A laser scanner sits at the front of the robot's steel deck, and the control post has to stand in the same place. Design the support that carries the post over the scanner.

Datum: the deck's top, under the scanner's centre. The scanner is 56 mm square and 41 mm high. It looks out between 12 and 42 mm above the deck and needs 220° free, centred forwards. The front cover is 34 mm ahead; the top cover's underside is 112 mm up. The post's foot plate, 196 by 78 by 10 mm, must fit below that, centred 6 mm behind the datum. Four M8 bolt heads, 8 mm high, hang under it at ±42 mm across, 0 and 24 mm ahead. A cable bundle comes down between them. Below the deck, frame walls run lengthways 98 mm either side.

Someone may push the post with 200 N, 935 mm above the deck. 400 a year.

Two legs standing over the frame walls, joined by a top, make a bridge. I laser-cut it from 4 mm S235, bend it to a channel 200 mm wide and 101 mm high, and weld it to the deck. With the 10 mm foot plate it ends 1 mm under the cover.

Each leg is cut away to 49 mm height from 44 mm behind the scanner's centre to the front edge. The view then reaches atan(44 / 100) = 24° past square on each side, about 227° in all.

What stands on the deck is 50 mm of each leg. The push gives 200 × 0.935 = 187 N m there, and 187,000 / (2 × 4 × 50² / 6) = 56 MPa, well under 235.

A notch 116 by 52 mm, open at the front of the top, clears the bolt heads and cables. Four 8.7 mm holes take M6 clinch nuts, so the post is screwed on from above. Their edges lie under 3 mm from the bends, which would pull them oval, so I laser-cut them at 6 mm and drill them to 8.7 mm after bending.

The model, in OpenSCAD:

```openscad
// Pedestal. Carries the mast over the scanner; its throat leaves the scan plane free.
//
// The origin is on the deck's top, 334 mm behind the scanner's centre; +y is forward and +z up.

$fn = 96;
eps = 0.01;

SIDES = [1, -1];  // right, left
CLINCH_HOLE = 8.7;  // M6

function grid(dx, dy, x = 0, y = 0) =
    [for (i = SIDES, j = SIDES) [x + i * dx / 2, y + j * dy / 2]];

TUB_X = 100;
PEDESTAL_Y = [240, 364];
PEDESTAL_THROAT_Y = 290;
PEDESTAL_H = 101;
PEDESTAL_THROAT_H = 49;
PEDESTAL_T = 4;
PEDESTAL_FOLD_R = PEDESTAL_T;  // inner radius
PEDESTAL_WINDOW = [116, 52];
FOOT_SCREWS = grid(170, 50, 0, 326);

back = PEDESTAL_Y[0];
front = PEDESTAL_Y[1];

module rounded_rectangle(x, y, r) {
    offset(r = r)
        square([x - 2 * r, y - 2 * r], center = true);
}

// A bent sheet: two legs and a top, open below
module fold_section() {
    intersection() {
        difference() {
            rounded_rectangle(2 * TUB_X, 2 * PEDESTAL_H, PEDESTAL_FOLD_R + PEDESTAL_T);
            rounded_rectangle(2 * (TUB_X - PEDESTAL_T), 2 * (PEDESTAL_H - PEDESTAL_T), PEDESTAL_FOLD_R);
        }
        translate([-TUB_X - 1, 0])
            square([2 * TUB_X + 2, PEDESTAL_H + 1]);
    }
}

module throat() {
    rotate([90, 0, 90])
        linear_extrude(2 * TUB_X + 2, center = true)
            translate([front, 0])
                rounded_rectangle(2 * (front - PEDESTAL_THROAT_Y), 2 * PEDESTAL_THROAT_H, 6);
}

module window() {
    translate([0, front, PEDESTAL_H - PEDESTAL_T - eps])
        linear_extrude(PEDESTAL_T + 2 * eps)
            rounded_rectangle(PEDESTAL_WINDOW[0], 2 * PEDESTAL_WINDOW[1], 8);
}

module foot_holes() {
    for (p = FOOT_SCREWS)
        translate([p[0], p[1], PEDESTAL_H - PEDESTAL_T - eps])
            cylinder(d = CLINCH_HOLE, h = PEDESTAL_T + 2 * eps);
}

module pedestal() {
    difference() {
        translate([0, front, 0])
            rotate([90, 0, 0])
                linear_extrude(front - back)
                    fold_section();
        throat();
        window();
        foot_holes();
    }
}

pedestal();
```
